A handle compartment at the side of our outdoor switchgear cabinet needs a door that resists prying and sheds rain. 400 a year.

Datum: the hinge line in the wall's outer face, heights from the pad. The doorway runs from 2 mm behind the hinge line to 804 mm beyond it, and from 77 to 1,281 mm high. Each jamb has a channel 38.5 mm wide and deeper than 35 mm; its inner lip ends 2.5 mm behind the outer face. Sill and header have channels 27.5 mm high and equally deep, whose lips end 11 mm behind that face.

Two hinge leaves bolt on 25 mm in from the hinge line, each with M8 bolts 38 mm above and below 170 and 1,185 mm. A latch case, 133 mm wide, shows through the door from 606 to 830 mm high, centred 628 mm from the hinge line. Its three M8 carriage bolts sit on that centreline at 848 mm, and 84 mm either side of it at 745 mm.

The jamb lip leaves exactly 2.5 mm for the skin, so the door is 2.5 mm sheet. A flat sheet would bow at a pry bar, so all four edges fold back 25 mm into the channels. The flange alone has 2.5 × 25³ / 12 = 3,255 mm⁴, against 130 mm⁴ for a 100 mm strip of flat skin. It also puts a step between the gap and the inside, for rain and wires alike.

The pan is 798 × 1,194 mm: 4 mm of gap at the sides and below, 6 mm above.

The latch opening is 134 × 224 mm, half a millimetre wider than the case each side. Its bolt holes are square, so that carriage bolts cannot be turned from outside; the hinge holes are plain 9 mm.

DC01 folds cleanly at a radius of one thickness. Laser and press brake need no dedicated die. The rim and the opening's edge are broken by 0.4 mm before painting.

The part in FreeCAD (millimetres):

```python
"""Side door."""

from math import sqrt

import FreeCAD as App
import Part
from FreeCAD import Vector

EDGE_BREAK = 0.4  # on cut edges that a hand meets
SHEET = 2.5  # and its inside bend radius
FOLD = 2 * SHEET  # the outside radius of a bend
SIDE_OPEN = 403
DOOR_Z = (81, 1275)
DOOR_D = 25
DOOR_GAP = 4
SIDE_HINGE_Z = (170, 1185)
LEAF_BOLT_X, LEAF_BOLT_Z = 25, (-38, 38)
LATCH_IN, LATCH_Z = 172, 760  # spindle, from the door's free edge
POCKET_W = 133
POCKET_TOP = 70
POCKET_FOOT = -154
POCKET_BOLTS = ((0, 88), (-84, -15), (84, -15))


def block(x, y, z):
    return Part.makeBox(x[1] - x[0], y[1] - y[0], z[1] - z[0], Vector(x[0], y[0], z[0]))


def folded(a, b, origin, along):
    """Section of a sheet folded up at both ends of the span a to b, which runs along a direction from the origin."""

    def at(u, y):
        return origin + along * u + Vector(0, y, 0)

    def line(p, q):
        return Part.LineSegment(at(*p), at(*q)).toShape()

    def bend(p, q, side, r):
        centre = a + FOLD if side < 0 else b - FOLD
        middle = at(centre + side * r * sqrt(0.5), FOLD - r * sqrt(0.5))
        return Part.Arc(at(*p), middle, at(*q)).toShape()

    outside = [(a, DOOR_D), (a, FOLD), (a + FOLD, 0), (b - FOLD, 0), (b, FOLD), (b, DOOR_D)]
    inside = [
        (b - SHEET, DOOR_D), (b - SHEET, FOLD), (b - FOLD, SHEET),
        (a + FOLD, SHEET), (a + SHEET, FOLD), (a + SHEET, DOOR_D),
    ]
    edges = []
    for points, following, side, r in ((outside, inside, -1, FOLD), (inside, outside, 1, SHEET)):
        edges += [
            line(points[0], points[1]),
            bend(points[1], points[2], side, r),
            line(points[2], points[3]),
            bend(points[3], points[4], -side, r),
            line(points[4], points[5]),
            line(points[5], following[0]),
        ]
    return Part.Face(Part.Wire(edges))


def break_edges(shape, edges, size):
    """Chamfers those that run along a cut, not those across the sheet."""
    return shape.makeChamfer(size, [edge for edge in edges if edge.Length > FOLD])


NECK_8 = 8.5


def hinge_holes(x, heights):
    return [(x, z + dz) for z in heights for dz in LEAF_BOLT_Z]


def door_pan(width, hinges, edge):
    """A folded door. The origin is under its hinge in the outer face; it runs toward -x."""
    (x0, x1), (z0, z1) = (-DOOR_GAP / 2 - width, -DOOR_GAP / 2), DOOR_Z
    sides = folded(x0, x1, Vector(0, 0, z0 + FOLD), Vector(1, 0, 0)).extrude(Vector(0, 0, z1 - z0 - 2 * FOLD))
    ends = folded(z0, z1, Vector(x0 + FOLD, 0, 0), Vector(0, 0, 1)).extrude(Vector(x1 - x0 - 2 * FOLD, 0, 0))
    door = sides.fuse(ends).removeSplitter()
    door = door.cut([
        Part.makeCylinder(9 / 2, SHEET, Vector(x, 0, z), Vector(0, 1, 0))
        for x, z in hinge_holes(-LEAF_BOLT_X, hinges)
    ])
    return break_edges(door, [e for e in door.Edges if e.CenterOfMass.y > DOOR_D - 0.01], edge)


edge = EDGE_BREAK
width = 2 * (SIDE_OPEN - DOOR_GAP)
hinges = SIDE_HINGE_Z

x = LATCH_IN - width - DOOR_GAP / 2
door = door_pan(width, hinges, edge)
door = door.cut(block(
    (x - POCKET_W / 2 - 0.5, x + POCKET_W / 2 + 0.5),
    (0, SHEET),
    (LATCH_Z + POCKET_FOOT, LATCH_Z + POCKET_TOP),
))
pocket_edges = [
    e for e in door.Edges
    if abs(e.CenterOfMass.y) < 0.01 and abs(e.CenterOfMass.x - x) < POCKET_W / 2 + 1
]
door = break_edges(door, pocket_edges, edge)
door = door.cut([
    block(
        (x + u - NECK_8 / 2, x + u + NECK_8 / 2),
        (0, SHEET),
        (LATCH_Z + v - NECK_8 / 2, LATCH_Z + v + NECK_8 / 2),
    )
    for u, v in POCKET_BOLTS
])

result = door
Part.show(result)
```
